Please design the hollow shaft that carries a servo motor's torque, 1 N m at up to 7,300 rpm, into a strain wave gear. z = 0 is the front face of its only bearing, plus toward the gear.

- Bearing, 25 mm bore, z 0 to −9.
- Lip seal for a 30 mm shaft, z 3.5 to 10.5, pushed on from the motor end.
- Coupling ring, 34 mm outside, resting at z 16; two tongues on ±y, 5.97 mm wide, 2.5 mm high, from 11 to 17 mm radius.
- Cam with a 12.4 mm bore, z 18.5 to 22.5, which must float 0.2 mm to each side.
- End washer with a 12.03 mm recess, its floor at z 23.7; an M5 screw goes 8 mm in.
- Motor shaft, 19 mm, tip at z 3 at most; a 14 mm wide collar with a 23 mm bore, from z −14, squeezes this shaft onto it.

800 a year.

The seal's lip sees π × 30 mm × 7,300 rpm = 11.5 m/s, so its track is induction hardened and ground, in one holding with the bearing journal. The shaft is turned and bored from tempered 42CrMo4, then slotted and slit.

The 19 mm bore ends at z 4, 1 mm beyond the longest motor shaft. Two crossed slits, 1.5 mm wide, leave four jaws about 2 mm thick that the collar can close. They stop 1.2 mm short of the bearing's retaining ring groove. A second groove keeps the slack collar in place.

A 34 mm flange, 4.5 mm thick, takes the coupling's tongues in slots 2.8 mm deep, so the tongues do not bottom. Each slot flank is held to 0.01 mm, because play there shows at the output. The 12 mm nose gives the cam its 0.2 mm. From the journal a cone rises to the 30 mm track and opens the seal's lip as it slides on.

The part in build123d (millimetres):

```python
"""Input shaft. Here z counts from the gearhead's mounting face, so the front face of the bearing, the brief's z = 0, lies at
z = -93. Plus is toward the gear in both."""

import math
from build123d import *

BREAK = 0.3  # broken edges
UNDERCUT_W, UNDERCUT = 2, 0.3  # run-out for the wheel at a ground shoulder
SLIP = 0.02  # play of a pilot, off the inner piece
TIGHT = 0.01  # a bearing journal's excess, m5
DRILL_POINT = 140
PITCH = {4: 0.7, 5: 0.8, 6: 1, 8: 1.25}
TOOTH_L = 10  # of the gear's cup, centred on the balls of the bearing that the cam carries
IN_BEARING_D = 25
IN_BEARING_W = 9
WAVE_BEARING_W = 9
IN_SEAL_D = 30
SEAL_LEAD_ANGLE = 20
IN_CLIP = dict(groove=23.9, slot=1.3, t=1.2, lug=4.4, back=3)  # DIN 471 25 x 1.2
COLLAR_CLIP = dict(groove=22, slot=1.3, t=1.2, lug=4.3, back=2.9)  # DIN 471 23 x 1.2; it keeps the slack collar in place
HUB_AT = -46.5
CUP_L = 33.5
IN_BEARING_AT = -93
NOSE_D = 12
END_FLOAT = 0.2
CAM_WEB = 4
OLDHAM_D = 34
OLDHAM_T = 2.5
TONGUE_W = 6
SLOT_CIRCLE, SLOT_L, SLOT_CORNER = 27, 12, 2.5
SLOT_DEPTH = 2.8
DRIVE_FLANGE_T = 4.5
WASHER_T, WASHER_RECESS_L = 3, 1  # it seats on the nose, and keeps cam and wave bearing without clamping them
CAM_SCREW_D, CAM_SCREW_L = 5, 10
TRACK_LEAD_L = 3.7  # the cone that opens the seal's lip
MOTOR_SHAFT_D, MOTOR_BORE_L = 19, 35  # H7, for a motor shaft up to 40 long: the motor's face lies 6 behind this shaft's end, so 34 go in
CLAMP_HUB_D, SLIT_W, SLIT_L, INPUT_END_AT = 23, 1.5, 19.5, -124
CLAMP_AT = -107
CLAMP_W = 14
CAM_AT = HUB_AT - CUP_L + (TOOTH_L + WAVE_BEARING_W) / 2
OLDHAM_AT = CAM_AT - CAM_WEB
DRIVE_FLANGE_AT = OLDHAM_AT - OLDHAM_T
WASHER_AT = CAM_AT + END_FLOAT
INPUT_AT = WASHER_AT + WASHER_RECESS_L
IN_BEARING_END_AT = IN_BEARING_AT - IN_BEARING_W
IN_GROOVE_AT = IN_BEARING_END_AT - IN_CLIP["slot"]
COLLAR_GROOVE_AT = CLAMP_AT - CLAMP_W - COLLAR_CLIP["slot"]


def thread_length(d, engaged):
    """A thread runs two pitches past its screw's tip."""
    return engaged + 2 * PITCH[d]


CAM_THREAD_L = thread_length(CAM_SCREW_D, CAM_SCREW_L - WASHER_T + WASHER_RECESS_L)
SEAL_FLARE = 2 * math.tan(math.radians(SEAL_LEAD_ANGLE))  # of a seal's lead-in, across for each millimetre along
INPUT_OUTSIDE = [
    (NOSE_D, INPUT_AT, BREAK), (NOSE_D, DRIVE_FLANGE_AT), (OLDHAM_D, DRIVE_FLANGE_AT, BREAK), (OLDHAM_D, DRIVE_FLANGE_AT - DRIVE_FLANGE_T, BREAK),
    (IN_SEAL_D, DRIVE_FLANGE_AT - DRIVE_FLANGE_T), (IN_SEAL_D, IN_BEARING_AT + TRACK_LEAD_L), (IN_SEAL_D - TRACK_LEAD_L * SEAL_FLARE, IN_BEARING_AT),
    (IN_BEARING_D + TIGHT, IN_BEARING_AT), (IN_BEARING_D + TIGHT, CLAMP_AT, BREAK), (CLAMP_HUB_D - SLIP, CLAMP_AT), (CLAMP_HUB_D - SLIP, INPUT_END_AT, BREAK),
]
INPUT_BORE = [(0, INPUT_AT), (0, INPUT_END_AT + MOTOR_BORE_L), (MOTOR_SHAFT_D, INPUT_END_AT + MOTOR_BORE_L), (MOTOR_SHAFT_D, INPUT_END_AT, BREAK)]
FROM_BELOW = (Align.CENTER, Align.CENTER, Align.MIN)


def with_edges(corners):
    """A contour with its square corners chamfered or rounded: each point as radius + z j, with the centre of the arc that reaches it."""
    points, path = [complex(d / 2, z) for d, z, *_ in corners], []
    for k, (here, (_, _, *edge)) in enumerate(zip(points, corners)):
        if edge:
            back, on = (edge[0] * (p - here) / abs(p - here) for p in (points[k - 1], points[(k + 1) % len(points)]))
            path += [(here + back, None), (here + on, here + back + on if "round" in edge else None)]
        else:
            path.append((here, None))
    return path


def half_section(outside, bore):
    """The sketch between an outside and a bore contour."""
    path = with_edges([*outside, *reversed(bore)])
    with BuildSketch(Plane.XZ) as section:
        with BuildLine():
            for (start, _), (end, centre) in zip(path, path[1:] + path[:1]):
                if centre is None:
                    Line((start.real, start.imag), (end.real, end.imag))
                else:
                    middle = centre + (start + end - 2 * centre) / math.sqrt(2)
                    ThreePointArc(*[(p.real, p.imag) for p in (start, middle, end)])
        make_face()
    return section.sketch


def point_length(d):
    return d / 2 / math.tan(math.radians(DRILL_POINT / 2))


def drilled_depth(d, length):
    """The full-size depth of the tap drill under a thread."""
    return length + 1.5 * PITCH[d] + 0.1


def blind_hole(d, length, drill_d, drilled):
    """A chamfered hole of d by length at the mouth of a deeper drilled one, down from z = 0."""
    with BuildPart() as hole:
        with BuildSketch(Plane.XZ):
            step = [(drill_d / 2, -length), (d / 2, -length)] if drill_d < d else []
            Polygon((0, 0), (0, -drilled - point_length(drill_d)), (drill_d / 2, -drilled), *step, (d / 2, -BREAK), (d / 2 + BREAK, 0), align=None)
        revolve(axis=Axis.Z)
    return hole.part


def tapped_hole(d, length, drilled=None):
    return blind_hole(d, length, round(d - PITCH[d], 1), drilled or drilled_depth(d, length))


def ring_section(d_in, d_out, z, width):
    with BuildSketch(Plane.XZ) as section:
        with Locations((d_in / 2, z)):
            Rectangle((d_out - d_in) / 2, width, align=Align.MIN)
    return section.sketch


with BuildPart() as shaft:
    revolve(half_section(INPUT_OUTSIDE, INPUT_BORE), Axis.Z)
    for clip, station in ((IN_CLIP, IN_GROOVE_AT), (COLLAR_CLIP, COLLAR_GROOVE_AT)):
        revolve(ring_section(clip["groove"], OLDHAM_D, station, clip["slot"]), Axis.Z, mode=Mode.SUBTRACT)
    revolve(ring_section(IN_BEARING_D - 2 * UNDERCUT, OLDHAM_D, IN_BEARING_AT - UNDERCUT_W, UNDERCUT_W), Axis.Z, mode=Mode.SUBTRACT)
    with BuildSketch(Plane.XY.offset(DRIVE_FLANGE_AT)):
        with PolarLocations(SLOT_CIRCLE / 2, 2, 90):
            RectangleRounded(SLOT_L, TONGUE_W, SLOT_CORNER)
    extrude(amount=-SLOT_DEPTH, mode=Mode.SUBTRACT)
    with Locations((0, 0, INPUT_AT)):
        add(tapped_hole(CAM_SCREW_D, CAM_THREAD_L), mode=Mode.SUBTRACT)
    with Locations((0, 0, INPUT_END_AT)):  # two crossed slits leave four jaws
        Box(OLDHAM_D, SLIT_W, SLIT_L, align=FROM_BELOW, mode=Mode.SUBTRACT)
        Box(SLIT_W, OLDHAM_D, SLIT_L, align=FROM_BELOW, mode=Mode.SUBTRACT)

result = shaft.part
```
